- A 14 mm cable bundle runs up through a robot's hollow turning drive. This part keeps it off the spinning shaft.
- Heights are from the table; everything shares the turning axis.
- Column, above: bore 58 H7 from z = 221 to 244, widened to 63 up to z = 224. The part turns with the column.
- Reducer output: its face closes the column's bore at z = 221, leaving a 44 mm hole.
- Spinning shaft and pulley: bore 36, from z = 136.5 to 220, up to 4800 rpm. Under the pulley, six M4 screw heads on a 45 mm circle reach down to z = 132.5. They must never touch the part.
- The bundle twists 170 degrees each way inside, and slides a little.
- It must not work loose in years of running.
- 1,000 a year.

The bundle rubs here at every move, so I turn the sleeve from acetal, on which cable jackets glide without grease.

The tube is 33 mm outside and 28 mm inside. That leaves 1.5 mm to the spinning bore all round, a 2.5 mm wall, and twice the bundle's width for it to twist in. It ends at z = 132, 4.5 mm below the pulley and 0.5 mm below its screw heads, so the cables meet neither the pulley's edge nor the heads.

The head is pressed into the column with 0.09 mm of interference. I do not trust a press fit in plastic alone, so a 62 mm collar, 2 mm thick, lies in the widened part of the bore. The reducer's face is 1 mm below it and shuts it in.

At the top the bore opens like a funnel from 28 to 50 mm over 14 mm of height, because the bundle bends away there. The lower mouth is chamfered.

The part in FreeCAD (millimetres):

```python
"""A1 cable sleeve, upright. Its top is z = 0 here, and lies 244 above the table."""

import FreeCAD as App
import Part
from FreeCAD import Vector

PRESS = 0.09
GEAR_1_OUT_Z = 25
SEAT_1_Z = 196
OUT_1_Z = SEAT_1_Z + GEAR_1_OUT_Z
FLOOR_Z = 244
SLEEVE_1 = (58, 33, 28, 112)  # head, tube, bore, length


def turned(outside, inside):
    """A piece's turned body about z, from its outside and its bore, each as points (diameter, height) from below."""
    points = [Vector(d / 2, 0, z) for d, z in outside + inside[::-1]]
    profile = Part.Face(Part.makePolygon(points + points[:1]))
    return profile.revolve(Vector(0, 0, 0), Vector(0, 0, 1), 360)


head, tube, hole, length = SLEEVE_1
under_head = OUT_1_Z + 1 - FLOOR_Z
sleeve = turned(
    [(tube - 1, -length), (tube, 0.5 - length), (tube, under_head), (head + 4, under_head), (head + 4, under_head + 2), (head + PRESS, under_head + 2), (head + PRESS, -1), (head - 1, 0)],
    [(hole + 2, -length), (hole, 2 - length), (hole, -14), (head - 8, 0)])

result = sleeve
Part.show(result)
```
